Inside a transformer's tank, three copper bars run along the core's upper clamp. Supports must hold them apart when a short circuit drives 44 kA peak through them. Three alike in each transformer, 900 a year.

- Datum: the outer face of the clamp's web, x toward the tank's wall; z 0 on the clamp's top.
- The clamp is a channel, open toward +x: 144 high inside, from z −8 to −152, its flanges 8 thick and ending at x 52. The upper flange has a 9 mm hole at x 26.
- Bars, each 10 × 50 on edge: x 93 to 103 at z −161; x 83 to 93 at z −96 and −31 (middles). They are pushed through endways.
- The tank's wall is at x 167.
- Each support looks after at most 355 mm of bar.
- Up to 690 V between bars, in oil to 100 °C.

Bars 65 mm apart push each other with 2 × 10⁻⁷ × 44,000² / 0.065 = 6 kN/m, so a support takes up to 6 × 0.355 = 2.1 kN. The drilled corners leave 4.6 mm of each window's end for a bar's edge to press on, so in a 20 mm thick plate that is 2,100 / (4.6 × 20) = 23 MPa, which G10 glass laminate bears easily. It also insulates in hot oil.

The plate's root, 143.5 mm high, lies between the channel's flanges, and one M8 bolt from above keeps it from sliding out. Its thread is in the plate's edge, where laminate could split under a heavy pull. With nothing under the root it could get one: the bolt draws the root up and leaves 0.5 mm there, and a load that tips the bars' end down then pulls on the thread with about four times its own size (82 mm against the bolt's 20, from the root's rounded corner) before the lower flange helps. So the root is held up against the upper flange, and a strip of glass laminate is glued in under its whole depth before the bolt is drawn up. The strip is 0.5 mm thick, or whatever fills the gap, since rolled channels vary; where one is too tight for the root, the root is first filed down underneath. Then the flanges take the tilting load, and the bolt only keeps the root in.

Each bar has its own closed window, 10.6 × 50.6 mm. About 20 to 30 mm of laminate stays round the outside and 14.4 between windows. A router leaves round corners, so these are drilled out at 6 mm to let square bars pass, which leaves 8.4 mm between windows there.

The head ends at x 123, 44 mm short of the tank's wall.

CAD program (CadQuery, mm):

```python
"""LV cleat. x = 0 is the core's middle, so the datum, the outer face of the clamp's web, is at x = 134; z = 0 is the clamp's top."""

import cadquery as cq

SIDES = (-1, 1)


def row(count, pitch, middle=0):
    return [middle + (k - (count - 1) / 2) * pitch for k in range(count)]


TANK_X = (-660, -46)
CORE_X, CORE_Z, WINDOW_H = sum(TANK_X) / 2, 862, 700
PACKETS = [(248, 31), (232, 54), (210, 73), (182, 90), (148, 104), (108, 116), (58, 124)]  # strip width, half the stack: 464 cm2 net, 1.68 T
YOKE_RISE = (WINDOW_H + PACKETS[0][0]) / 2
STACK = PACKETS[-1][1]
CLAMP = (160, 60, 8)
CLAMP_PAD = 2
CLAMP_X, CLAMP_TOP = STACK + CLAMP_PAD, CORE_Z + YOKE_RISE + CLAMP[0] / 2
TIE_X = 160
LEAD_W, LEAD_T, LEAD_X, LEAD_Z = 50, 10, -136, row(3, 65, 1320)  # the leads' plane, and the middles of star bar, L2 and L3
LV_CLEAT_T = 20
LV_CLEAT_RIM = 20
ROUTER_RELIEF = 6


def routed_window(body, u, v, plane, depth, relief):
    """Cuts a window between limits, on both sides of the plane. Its corners are drilled out, so that a square bar fits where a cutter ran."""
    corners = [(u[0], v[0]), (u[1], v[0]), (u[1], v[1]), (u[0], v[1])]
    window = cq.Workplane(plane).polyline(corners).close().extrude(depth / 2, both=True)
    reliefs = cq.Workplane(plane).pushPoints(corners).circle(relief / 2).extrude(depth / 2, both=True)
    return body.cut(window.union(reliefs))


(high, wide, t), x = CLAMP, LEAD_X - CORE_X
web, tip, end = CLAMP_X + t, CLAMP_X + wide + 8, x + 2 * LEAD_T + LV_CLEAT_RIM
foot, top = (z - CLAMP_TOP + side * (LEAD_W / 2 + LV_CLEAT_RIM) for z, side in zip(LEAD_Z[::2], SIDES))
under = t - high + 0.5

# its root goes into the upper clamp's channel with 0.5 to spare in height, which a glued strip then fills; z from that clamp's top
part = (
    cq.Workplane("XZ")
    .polyline([(web, under), (tip, under), (tip, foot), (end, foot), (end, top), (tip, top), (tip, -t), (web, -t)])
    .close()
    .extrude(LV_CLEAT_T / 2, both=True)
    # all corners but the two at the tip's foot and top
    .edges("|Y")
    .filter(lambda e: e.Center().x > end - 1 or foot + 1 < e.Center().z < top - 1)
    .fillet(6)
)
for face, z in zip((x + LEAD_T, x, x), LEAD_Z):
    part = routed_window(part, row(2, LEAD_T + 0.6, face + LEAD_T / 2), row(2, LEAD_W + 0.6, z - CLAMP_TOP), "XZ", LV_CLEAT_T, ROUTER_RELIEF)
part = part.cut(cq.Workplane("XY", origin=(TIE_X, 0, -t)).circle(8 / 2).extrude(-24))

result = part
```
